- Covers the lower rear end of a driverless vehicle's frame, round both corners.
- Datum: vehicle centre on the floor, x toward the covered end, y left when facing that way.
- It bears on M5 nut heads, whose faces lie on a 1,294 x 994 outline with R97 corners. Nuts: on both sides at x 535, z 46 and 120; on the end at y ±120 and ±360, z 46.
- A bumper 30 mm high, centred at z 46, lies on the outside and shares the end's screws. Its 8 mm lead bush is at y 65.
- The hood's edge starts at x 362, z 45 on each side, and leans 20° toward the end as it rises to z 197.
- Underside of the frame: z 30. The welded frame may be 0.5 mm out.
- Scuffs and floor dirt. 100 needed yearly.

This is a cover clamped under a bumper, so 1.5 mm DC01 is enough. It is laser-cut flat, rolled at both corners and powder-coated against scuffs. No press tool is needed.

The inside follows the nut heads, which makes the outside 1,297 x 997 mm over the full plan. The sheet runs from z 31, level with the bumper's lower edge, to 162, and stays 35 mm below the hood at the end. On the sides it stops on a 20° slant from x 393, parallel to the hood's edge and about 34 mm from it. The two parts can be a little out without touching.

The screw holes are 6 mm for M5, which takes up the frame's 0.5 mm. The end has four of them and each side two. One 8 mm hole lets the bumper's lead through.

CAD program (build123d, mm):

```python
"""Skirt."""

import math
from build123d import *

RIVET_NUT = {4: (6, 9, 1, 10, 4.5), 5: (7, 10, 1, 12, 5.5), 6: (9, 9.9, 0.6, 13.9, 6.5)}  # hole, head, its height, body, thread; a wide head under thin sheet
NUT_HOLE, NUT_PROUD = ({thread: sizes[k] for thread, sizes in RIVET_NUT.items()} for k in (0, 2))
COVER_HOLE = 6
LENGTH, WIDTH, CORNER = 1300, 1000, 100
SKIN = 1.5
HOOD_GAP = 2.5  # all round the frame
SKIRT_IN = HOOD_GAP - NUT_PROUD[5]  # the skirts bear on the heads of rivet nuts
SLANT = 20
SKIRT_LOW, SKIRT_TOP, SKIRT_FOOT = 31, 162, 393
SKIRT_SCREWS = [(535, 46), (535, 120)]
BUMPER_Z = 46
BUMPER_SCREWS_Y, BUMPER_LEAD_Y, LEAD_HOLE = (-360, -120, 120, 360), 65, 8


def holes(points, diameter):
    """Round holes in the open sketch."""
    with Locations(*points):
        Circle(diameter / 2, mode=Mode.SUBTRACT)


def windows(points, width, height, radius):
    """Openings with round corners in the open sketch."""
    with Locations(*points):
        RectangleRounded(width, height, radius, mode=Mode.SUBTRACT)


def band(inset, thickness, z):
    """A strip round the body's plan, inset from its outside."""
    with BuildSketch(Plane.XY.offset(z)) as plan:
        RectangleRounded(LENGTH - 2 * inset, WIDTH - 2 * inset, CORNER - inset)
        windows([(0, 0)], LENGTH - 2 * (inset + thickness), WIDTH - 2 * (inset + thickness), CORNER - inset - thickness)
    return plan.sketch


def slanted(foot, low, high):
    return foot + (high - low) * math.tan(math.radians(SLANT))


end = LENGTH / 2 + 10
with BuildPart() as skirt:
    extrude(band(SKIRT_IN, SKIN, SKIRT_LOW), amount=SKIRT_TOP - SKIRT_LOW)
    with BuildSketch(Plane.XZ):
        Polygon((SKIRT_FOOT, SKIRT_LOW), (end, SKIRT_LOW), (end, SKIRT_TOP), (slanted(SKIRT_FOOT, SKIRT_LOW, SKIRT_TOP), SKIRT_TOP), align=None)
        holes(SKIRT_SCREWS, COVER_HOLE)
    extrude(amount=WIDTH, both=True, mode=Mode.INTERSECT)
    with BuildSketch(Plane.YZ):
        with Locations(*[(y, BUMPER_Z) for y in BUMPER_SCREWS_Y]):
            Circle(COVER_HOLE / 2)
        with Locations((BUMPER_LEAD_Y, BUMPER_Z)):
            Circle(LEAD_HOLE / 2)
    extrude(amount=LENGTH, mode=Mode.SUBTRACT)

result = skirt.part
```
